We need the two lengthwise frame members at the tail of a tunnel rig, 60 a year. Measure y forward from the tail and z up from the ground.

Each joins the bumper plate at y = 200 and the front frame member at y = 3,280, whose lower edge is at z = 460. The engine bed meets its inner side at z = 1,000 to 1,020. A sill lies on top, with its underside at z = 1,390.

The rear axle passes below at y = 2,270, z = 685. Its tube is 170 in diameter and rocks about the rig's centreline; the member stands 440 to 465 from that line. A steering cylinder and a tie rod cross 190 and 400 behind the axle. The member must stop the rocking at 8°. With the whole 15 t axle load on one wheel, that stop takes about 390 kN upward. Hoses and cables need a way through near y = 2,400, z = 1,200. Expect mud and wet.

The member has to be deep for stiffness, yet open over a moving axle. I cut it from 25 mm S355 plate, 930 deep, and weld and paint it.

An arch clears the axle, steering cylinder and tie rod. Its roof is at z = 980, 20 below the engine bed, and leaves 410 of plate above.

The rocking stop is a tongue left standing in the arch. The member's own 25 mm, with a hollow cut square through it, would be too weak for it. The tube leans by 8°: it would meet only the hollow's outer edge, and 25 tan 8° = 3.5 mm would stay open at the inner face. The tongue is 110 wide at its tip: 390 kN / (110 × 25) = 142 MPa, and the load's offset of 12.5 would add 390 kN × 12.5 / (110 × 25² / 6) = 425 MPa. That makes 567 MPa, where this plate yields at 345.

So a second 25 mm S355 plate of the tongue's shape is welded all round to the member's outer side, with its edges bevelled for the weld where they lie flush with the tongue's. It widens upward to 240 at z = 1,100. The hollow has a radius of 90 for the 85 tube, and is cut through both plates at the tube's 8° slope. At 8° the tube's top at the second plate's outer face is at 685 + 490 tan 8° + 85 / cos 8° = 840, and at the member's inner face at 833, and the hollow ends there. When the axle is level, 63 mm remain at the inner face. The two members are thus mirror images; the model is the right one.

The second plate's outer face is 490 from the centreline. The right-hand brake hose stands on the axle at 520, and at 8° it leans in to 472. Its designer is asked to set it 30 further out, which leaves 12 mm between hose and plate.

The load bears on 50 mm: 390 kN / (110 × 50) = 71 MPa. The leaning tube also pushes the tongue inward with 390 tan 8° = 55 kN, 144 below the arch's roof: 55 kN × 144 / (110 × 50² / 6) = 173 MPa. Together that is 244 MPa, which holds. Above the second plate the member is 25 thick again. The engine bed has taken the push by then, at z = 1,010, and the load, 12.5 outside the member's middle, works against it: 55 kN × 174 - 390 kN × 12.5 = 4.7 kN m. Over a width of 240 that is 188 MPa, and 390 kN / (240 × 25) = 65 MPa makes it 253, which holds too.

A 76 mm hole at y = 2,400, z = 1,200 passes hoses and cables.

CAD program (CadQuery, mm):

```python
"""Right rear rail; the left one is its mirror image. The doubled tongue in its arch stops the rocking axle, before the tyre meets the fender."""

import math
import cadquery as cq

BELLY_Z = 450
TAIL_Y = 200
BULKHEADS = (3290, 4810, 6040)
RAIL_X = 440
RAIL_T = 25
RAIL_HOLE = (2400, 1200)
SILL_Z = 1410
REAR_AXLE_Y = 2270
TYRE_R = 685
AXLE_ROCK, AXLE_TUBE_D, TONGUE_HALF, TONGUE_SADDLE_R = 8, 170, 55, 90  # the rear axle's rock, its tube, and the stops that the rails hold over it
TONGUE_Z = round(TYRE_R + (RAIL_X + 2 * RAIL_T) * math.tan(math.radians(AXLE_ROCK)) + AXLE_TUBE_D / 2 / math.cos(math.radians(AXLE_ROCK)), 1)  # at the doubler's outer face


def polar(r, degrees, centre=(0, 0)):
    return centre[0] + r * math.cos(math.radians(degrees)), centre[1] + r * math.sin(math.radians(degrees))


def outline(workplane, corners):
    """A wire wrapped anticlockwise round sharp corners (u, v) and arcs (u, v of the centre, radius; negative if hollow)."""
    rounds = [(c[:2], c[2] if len(c) > 2 else 0) for c in corners]
    pairs = list(zip(rounds, rounds[1:] + rounds[:1]))
    normals = [math.degrees(math.atan2(b[1] - a[1], b[0] - a[0]) - math.acos((r - s) / math.dist(a, b))) for (a, r), (b, s) in pairs]
    first, first_r = rounds[0]
    wire = workplane.moveTo(*polar(first_r, normals[-1], first))
    for k, ((a, r), (b, s)) in enumerate(pairs):
        if r:
            sweep = (normals[k] - normals[k - 1]) % (360 if r > 0 else -360)
            wire = wire.threePointArc(polar(r, normals[k - 1] + sweep / 2, a), polar(r, normals[k], a))
        wire = wire.lineTo(*polar(s, normals[k], b))
    return wire.close()


low, top, front, tip = BELLY_Z + 10, SILL_Z - 20, BULKHEADS[0] - 10, TONGUE_Z - 15
tongue = [(REAR_AXLE_Y - 120, 940, -40), (REAR_AXLE_Y - TONGUE_HALF, tip), (REAR_AXLE_Y + TONGUE_HALF, tip), (REAR_AXLE_Y + 120, 940, -40)]
corners = [(TAIL_Y, low), (REAR_AXLE_Y - 620, low), (REAR_AXLE_Y - 420, 880, -100), *tongue, (REAR_AXLE_Y + 220, 880, -100), (REAR_AXLE_Y + 450, low), (front, low), (front, top), (TAIL_Y, top)]

doubler = [*tongue, (REAR_AXLE_Y + 120, 1100), (REAR_AXLE_Y - 120, 1100)]  # welded to the outer side, which is +x

# The hollow leans with the tube, so that it bears on both plates
cos, sin = polar(1, AXLE_ROCK)
saddle = cq.Plane(origin=(1.5 * RAIL_T, REAR_AXLE_Y, TONGUE_Z - TONGUE_SADDLE_R / cos), xDir=(0, 1, 0), normal=(cos, 0, sin))

rail = (
    outline(cq.Workplane("YZ", origin=(-RAIL_T / 2, 0, 0)), corners)
    .moveTo(*RAIL_HOLE)
    .circle(76 / 2)
    .extrude(RAIL_T)
    .union(outline(cq.Workplane("YZ", origin=(RAIL_T / 2, 0, 0)), doubler).extrude(RAIL_T))
    .cut(cq.Workplane(saddle).circle(TONGUE_SADDLE_R).extrude(100, both=True))
)

result = rail
```
